This part hangs a 0.65 kg monitor under a fixed rail on a robot's mast and lets a user swing it by hand from straight ahead to at least 50° left, with a stop at both ends. The datum is the pivot's axis at the underside of a 2 mm nylon washer below the rail: the pivot is a fixed 10 mm bush, a second one stands 30 mm to the left, and both have 20 mm washers that give friction; facing ahead, the middle of the monitor's back is 72 mm forward, 16 mm right and 66 mm down, with M4 threads on a 75 mm square, and the mast begins 70 mm to the right with a 20 mm wide bracket reaching to 42 mm. A hand may push 30 N at the monitor's lower edge, 168 mm down; 100 a year, used indoors.

One bend joins the two planes, so an angle of 3 mm 5052-H32 does the job, laser-cut and folded. It is hard anodised, because nylon washers rub on it at every swing.

The flat top turns on the first bush in a 10.3 mm hole. A curved slot of 30 mm radius runs round the second bush, which adds friction away from the pivot and, at the slot's ends, gives both stops. The swing comes to 58°.

The arm is 114 mm wide, which covers the monitor's 75 mm screw square. Its rear right corner is cut off at a slant; a full corner would run into the mast with the monitor straight ahead. The cut also passes the bracket by about 7 mm.

A 30 N push gives 30 × 168 = 5,040 N mm. Across the pivot hole and the slot 42 mm of metal remains, or 64 mm³, so the stress is 79 MPa, under half the yield.

The model, in FreeCAD:

```python
"""Monitor arm. Hangs under the cross rail and swivels about the origin."""

import math
import FreeCAD as App
import Part
from FreeCAD import Vector

POLE_W = 20
RAIL_Z = 510
MONITOR_Z = 432
MONITOR_TURN = 58
SWIVEL_REACH = 72
SWIVEL_OFFSET = 16
SWIVEL_CLAMP_R = 30
ARM_T = 3
ARM_W = 114
ARM_HEEL = 14
BUSH_D = 10
BUSH_PLAY = 0.3
NYLON_T = 2
MONITOR_VESA = 75  # VESA 75
CLEAR = {3: 3.4, 4: 4.5, 5: 5.5, 6: 6.6, 8: 9}
SIDES = (-1, 1)


def square(pitch_x, pitch_y=None):
    """The four corners of a hole pattern."""
    return [(a * pitch_x / 2, b * (pitch_y or pitch_x) / 2) for a in SIDES for b in SIDES]


def shifted(points, by):
    return [(x + by[0], y + by[1]) for x, y in points]


def polar(radius, angle):
    """The point in XY at radius and angle (degrees) about the origin."""
    a = math.radians(angle)
    return Vector(radius * math.cos(a), radius * math.sin(a), 0)


def edges_at(shape, *middles):
    """The edges of shape whose middles are the given points."""
    return [e for e in shape.Edges if any(e.CenterOfMass.distanceToPoint(m) < 0.001 for m in middles)]


def arc_slot(radius, start, end, width):
    """The face of a round-ended slot along an arc about the origin."""
    r = width / 2
    inner, outer, middle = radius - r, radius + r, (start + end) / 2
    arcs = [
        Part.Arc(polar(outer, start), polar(outer, middle), polar(outer, end)),
        Part.Arc(polar(outer, end), polar(radius, end) + polar(r, end + 90), polar(inner, end)),
        Part.Arc(polar(inner, end), polar(inner, middle), polar(inner, start)),
        Part.Arc(polar(inner, start), polar(radius, start) + polar(r, start - 90), polar(outer, start)),
    ]
    return Part.Face(Part.Wire([a.toShape() for a in arcs]))


ARM_Z = RAIL_Z - POLE_W / 2 - NYLON_T
ARM_DROP = MONITOR_Z - ARM_Z

x, edge = ARM_T / 2 - SWIVEL_REACH, SWIVEL_OFFSET + ARM_W / 2
near_edge = edge - ARM_W
back, front = -SWIVEL_REACH, ARM_T - SWIVEL_REACH
bottom = ARM_DROP - MONITOR_VESA / 2 - 10
overrun = math.degrees(BUSH_PLAY / 2 / SWIVEL_CLAMP_R)

# Bent sheet
path = [(ARM_HEEL, 0), (back, 0), (back, bottom), (front, bottom), (front, -ARM_T), (ARM_HEEL, -ARM_T)]
section = Part.makePolygon([Vector(px, near_edge, pz) for px, pz in path + path[:1]])
arm = Part.Face(section).extrude(Vector(0, ARM_W, 0))
arm = arm.makeFillet(ARM_T, edges_at(arm, Vector(front, SWIVEL_OFFSET, -ARM_T)))
arm = arm.makeFillet(2 * ARM_T, edges_at(arm, Vector(back, SWIVEL_OFFSET, 0)))

# Rounded corners
arm = arm.makeFillet(8, edges_at(arm, Vector(x, near_edge, bottom), Vector(x, edge, bottom)))
arm = arm.makeFillet(8, edges_at(arm, Vector(ARM_HEEL, near_edge, -ARM_T / 2)))

# Cut-off corner, swivel hole and clamp slot
down = Vector(0, 0, -ARM_T)
corner = Part.Face(Part.makePolygon([
    Vector(ARM_HEEL, 8, 0), Vector(ARM_HEEL, edge, 0), Vector(x + 20, edge, 0), Vector(ARM_HEEL, 8, 0),
]))
slot = arc_slot(SWIVEL_CLAMP_R, 270 - MONITOR_TURN + overrun, 270 - overrun, BUSH_D + BUSH_PLAY)
arm = arm.cut(corner.extrude(down))
arm = arm.cut(Part.makeCylinder((BUSH_D + BUSH_PLAY) / 2, ARM_T, down))
arm = arm.cut(slot.extrude(down))

# Monitor holes
for y, z in shifted(square(MONITOR_VESA), (SWIVEL_OFFSET, ARM_DROP)):
    arm = arm.cut(Part.makeCylinder(CLEAR[4] / 2, ARM_T, Vector(back, y, z), Vector(1, 0, 0)))

result = arm
Part.show(result)
```
